- Closes the far end of a cloth sleeve inside a cast silicone finger and passes the air's 28 N end thrust into the cloth.
- Datum: fingertip; distances run back from it. y points to the finger's back.
- Sleeve inside: radius 7.7 mm about y = 0.5, flat at y = -7.2, ending at 15 mm. From 19 mm to its end the cloth is cut away on both sides, beyond x = 4.4 and below y = 1.5, so that the leaning guide and the plug's side supports can pass. The air chamber ends at 21 mm.
- It also holds the bows of three soft 3 x 3 mm light guides during the pour:
  - two half circles of mean radius 3.2 (y = 4.9) and 5.4 (y = -0.4), outermost at 15 mm;
  - one of mean radius 6.9, centred at y = -5.3 and 14 mm, leaning 30 degrees toward the back.
- Sleeve and guides must hang straight in a mould 18 mm wide.
- The silicone must fill the space beyond.
- Yearly need: 50.

Grooves, forks and pegs this small call for resin printing, with the grooves upward. Full post-curing is essential, since uncured resin stops the silicone from setting.

The body fills the sleeve's section over 5.5 mm, from 19 mm, which gives the cloth a seat to bond to and leaves 2 mm of rubber to the air chamber. Two 3 mm grooves take the short guides' bows. Pegs stand 0.6 mm out from both walls of each groove, and the soft bows are pressed past them and hang there. The leaning guide is sprung over two forks with 1 mm prongs, which reach 2 mm over it at its shoulders.

A 1.4 mm ear on each side stands 0.5 mm out of the finger's skin. The mould holds the plug by these, so sleeve and guides stay straight. Two 2 mm holes let the silicone rise past the plug.

CAD program (FreeCAD, mm):

```python
"""Sleeve plug. Z = 0 is its face toward the air chamber, 19 mm from the fingertip, and Z points to the tip.
The grooves open at Z = 0, so the plug is turned over for printing."""

import math
import FreeCAD as App
import Part
from FreeCAD import Vector

SIDES = (1, -1)
DIGIT_R = 9
SLEEVE_T, SLEEVE_R, SLEEVE_Y, SLEEVE_CORNER_R = 0.2, 7.9, 0.5, 4  # cloth thickness
PLUG_SHORT_OF_TIP, PLUG_L = 19, 5.5  # a clear plug closes the sleeve's far end
PLUG_HOLES, PLUG_HOLE_D = [(side * 1.8, -4.4) for side in SIDES], 2
PEG_L = 0.6  # from both walls of a groove, under the guide's bow
HORN_T, HORN_REACH, HORN_TURN = 1, 2, 30  # two forks of the plug carry the long guide's bow by its shoulders
EAR_D, EAR_PROUD, EAR_AT = 1.4, 0.5, 4.3  # a pip on each side of the fingertip
GUIDE = 3
GUIDES = {"top": (3.2, 4.9), "middle": (5.4, -0.4), "bottom": (6.9, -6.9)}  # x and y of the legs
GUIDE_SHORT_OF_TIP = 15  # the two short guides
LEAN, LEAN_R, LEAN_SHORT_OF_TIP = 30, 12, 20  # the long guide's bow leans toward the back, over knees wide enough to keep its light in

ORIGIN, X, Y = Vector(0, 0, 0), Vector(1, 0, 0), Vector(0, 1, 0)


def sleeve_section(inset):
    """Three quarters of a ring round the guides' four upper legs, closed by two flanks and a flat strip inside the two lowest."""
    r, corner_r = SLEEVE_R - inset, SLEEVE_CORNER_R - inset
    half = math.radians(22.5)
    reach = r * math.sqrt(0.5)
    flat = (r - corner_r) * math.tan(half)  # half the strip, up to its rounded corners

    def corner_point(side, angle):
        return Vector(side * (flat + corner_r * math.sin(angle)), -r + corner_r - corner_r * math.cos(angle), 0)

    right, left = Vector(reach, -reach, 0), Vector(-reach, -reach, 0)
    section = Part.Wire([
        Part.Arc(right, Vector(0, r, 0), left).toShape(),
        Part.LineSegment(left, corner_point(-1, 2 * half)).toShape(),
        Part.Arc(corner_point(-1, 2 * half), corner_point(-1, half), corner_point(-1, 0)).toShape(),
        Part.LineSegment(corner_point(-1, 0), corner_point(1, 0)).toShape(),
        Part.Arc(corner_point(1, 0), corner_point(1, half), corner_point(1, 2 * half)).toShape(),
        Part.LineSegment(corner_point(1, 2 * half), right).toShape(),
    ])
    return Part.Face(section).translated(Vector(0, SLEEVE_Y, 0))


def lean_place():
    """The plane of the long guide's bow: the origin at the bow's centre, Z toward its crown."""
    y = GUIDES["bottom"][1]
    knee = App.Placement(Vector(0, y + LEAN_R, PLUG_SHORT_OF_TIP - LEAN_SHORT_OF_TIP), App.Rotation(X, -LEAN))
    return knee * App.Placement(Vector(0, -LEAN_R, 0), App.Rotation())


def short_bow_centre(level):
    x, y = GUIDES[level]
    return Vector(0, y, PLUG_SHORT_OF_TIP - GUIDE_SHORT_OF_TIP - x - GUIDE / 2)


def guide_bar(level):
    """The part of a guide's U that lies in the plug: its bow, and the knees of the long guide."""
    x, y = GUIDES[level]
    section = Part.makePlane(GUIDE, GUIDE, Vector(x - GUIDE / 2, -GUIDE / 2, 0))
    bow = section.revolve(ORIGIN, -Y, 180)
    if level != "bottom":
        return bow.translated(short_bow_centre(level))
    top = PLUG_SHORT_OF_TIP - LEAN_SHORT_OF_TIP
    knees = [section.translated(Vector(side * x - x, y, top)).revolve(Vector(0, y + LEAN_R, top), -X, LEAN) for side in SIDES]
    return bow.transformed(lean_place().toMatrix()).fuse(knees)


def make_sleeve_plug():
    """Takes the air's end thrust into the cloth. The short guides' bows are pressed past the pegs in its two grooves and hang on them, and the long
    guide's bow is sprung over its two forks. Its ears lie in the mould and keep sleeve and guides straight, and the rubber rises through its holes."""
    horn_x, horn_w = GUIDES["bottom"][0] - GUIDE / 2 - HORN_T, GUIDE + 2 * HORN_T
    horn = Part.makePlane(HORN_T + HORN_REACH, horn_w, Vector(horn_x, -horn_w / 2, 0)).revolve(ORIGIN, -Y, HORN_TURN)
    horns = [h.transformed(lean_place().toMatrix()) for h in (horn, horn.mirror(ORIGIN, X))]

    ear_reach = DIGIT_R + EAR_PROUD
    ears = Part.makeCylinder(EAR_D / 2, 2 * ear_reach, Vector(-ear_reach, 0, EAR_AT), X)

    plug = sleeve_section(SLEEVE_T).extrude(Vector(0, 0, PLUG_L))
    plug = plug.fuse(horns + [ears]).removeSplitter()

    for x, y in PLUG_HOLES:
        plug = plug.cut(Part.makeCylinder(PLUG_HOLE_D / 2, PLUG_L, Vector(x, y, 0)))
    groove_w = GUIDE - 2 * PEG_L
    for level in ("top", "middle"):
        start = short_bow_centre(level) - Y * (groove_w / 2)
        plug = plug.cut(Part.makeCylinder(GUIDES[level][0], groove_w, start, Y))
    for level in GUIDES:
        plug = plug.cut(guide_bar(level))
    return plug.removeSplitter()


result = make_sleeve_plug()
Part.show(result)
```
